Under a floor robot's chassis plate, a bracket has to hold a gearmotor on one side and the wheel's bearing housing on the other, in line. Each robot has a left and a right drive; 2,000 brackets a year.

Datum: x = 0 at the gearmotor's mounting face, outward positive; z = 0 at the chassis plate's underside; y = 0 at the axle.
- Axle at z = −72.
- Gearmotor: pilot 56 mm across and 2 mm long, six M6 threads on a 78 mm circle, one of them straight above the axle.
- Bearing housing: spigot 56 mm across and 3 mm long, flange 92 mm across, same six holes. Its screws run through into the gearmotor.
- Wheel shaft: runs in the housing's two bearings, and its 18 mm end enters the gearmotor's hollow output with 0.04 mm of play.
- Chassis plate: M8 threads at x = −25 and −46, y = ±52.
- Load: 970 N upward from the tyre at x = 77, doubled for shocks; in turns, the single 970 N with 300 N sideways at the floor, z = −172; and 25 N m about the axle.

Splashed with water and detergent.

Two flat faces at a right angle are all that is needed, so I laser-cut and fold one piece of S235 and powder-coat it. It is symmetrical fore and aft, so turned round it serves the other side too.

The two pilots enter the same bore from opposite sides and need 2 + 3 = 5 mm. A 6 mm sheet leaves 1 mm between them. The bore is 56.3 mm. With 0.3 mm of play it only places the two units roughly; the wheel's shaft, already in the gearmotor's output, lines them up before the six screws are tightened.

Bending is worst where the foot leaves the fold, at x = −8. With 1,940 N at 85 mm from there, 165 N m acts on a section 130 × 6 mm: 211 MPa, against a yield of 235. That is thin and needs a test, so the full width runs through the fold. A turn gives only 134 N m. Below the axle, 45 mm corner radii follow the round flange.

The foot points inboard over the motor, with four 9 mm holes for the M8 screws. The six M6 holes are 6.6 mm.

The model, in CadQuery:

```python
"""Axle bracket. x runs from the robot's middle and z from the floor: the brief's x = 0 is x = 138 here, and its z = 0 is z = 172."""

import cadquery as cq

SIDES = (1, -1)
PLATE = 6
BEND_R = {3: 4, 4: 5, 6: 8, 8: 10}  # inside radius by thickness
CLEAR = {3: 3.4, 4: 4.5, 5: 5.5, 6: 6.6, 8: 9}  # ISO 273 medium
BASE_Z = 172
WHEEL_D = 200
AXLE_Z = WHEEL_D / 2
GEAR_FACE, GEAR_PILOT, GEAR_PCD, GEAR_CLOCK = 138, 56, 78, 30
HOUSING_FACE = GEAR_FACE + PLATE
AXLE_SCREWS = [(x, s * 52) for x in (92, 113) for s in SIDES]


def make_axle_bracket():
    foot = AXLE_Z - 54
    bend_x = GEAR_FACE - BEND_R[PLATE]
    bend_z = BASE_Z - PLATE - BEND_R[PLATE]
    return (
        cq.Workplane("XZ")
        .moveTo(GEAR_FACE, foot)
        .lineTo(HOUSING_FACE, foot)
        .lineTo(HOUSING_FACE, bend_z)
        .tangentArcPoint((bend_x, BASE_Z), relative=False)
        .lineTo(80, BASE_Z)
        .lineTo(80, BASE_Z - PLATE)
        .lineTo(bend_x, BASE_Z - PLATE)
        .tangentArcPoint((GEAR_FACE, bend_z), relative=False)
        .close()
        .extrude(65, both=True)
        .faces("<Z")
        .edges("|X")
        .fillet(45)
        .faces(">X")
        .workplane(origin=(0, 0, AXLE_Z))
        .hole(GEAR_PILOT + 0.3)
        .faces(">X")
        .workplane(origin=(0, 0, AXLE_Z))
        .polarArray(GEAR_PCD / 2, GEAR_CLOCK, 360, 6)
        .hole(CLEAR[6])
        .faces(">Z")
        .workplane(origin=(0, 0, BASE_Z))
        .pushPoints(AXLE_SCREWS)
        .hole(CLEAR[8], PLATE)
    )


result = make_axle_bracket()
```
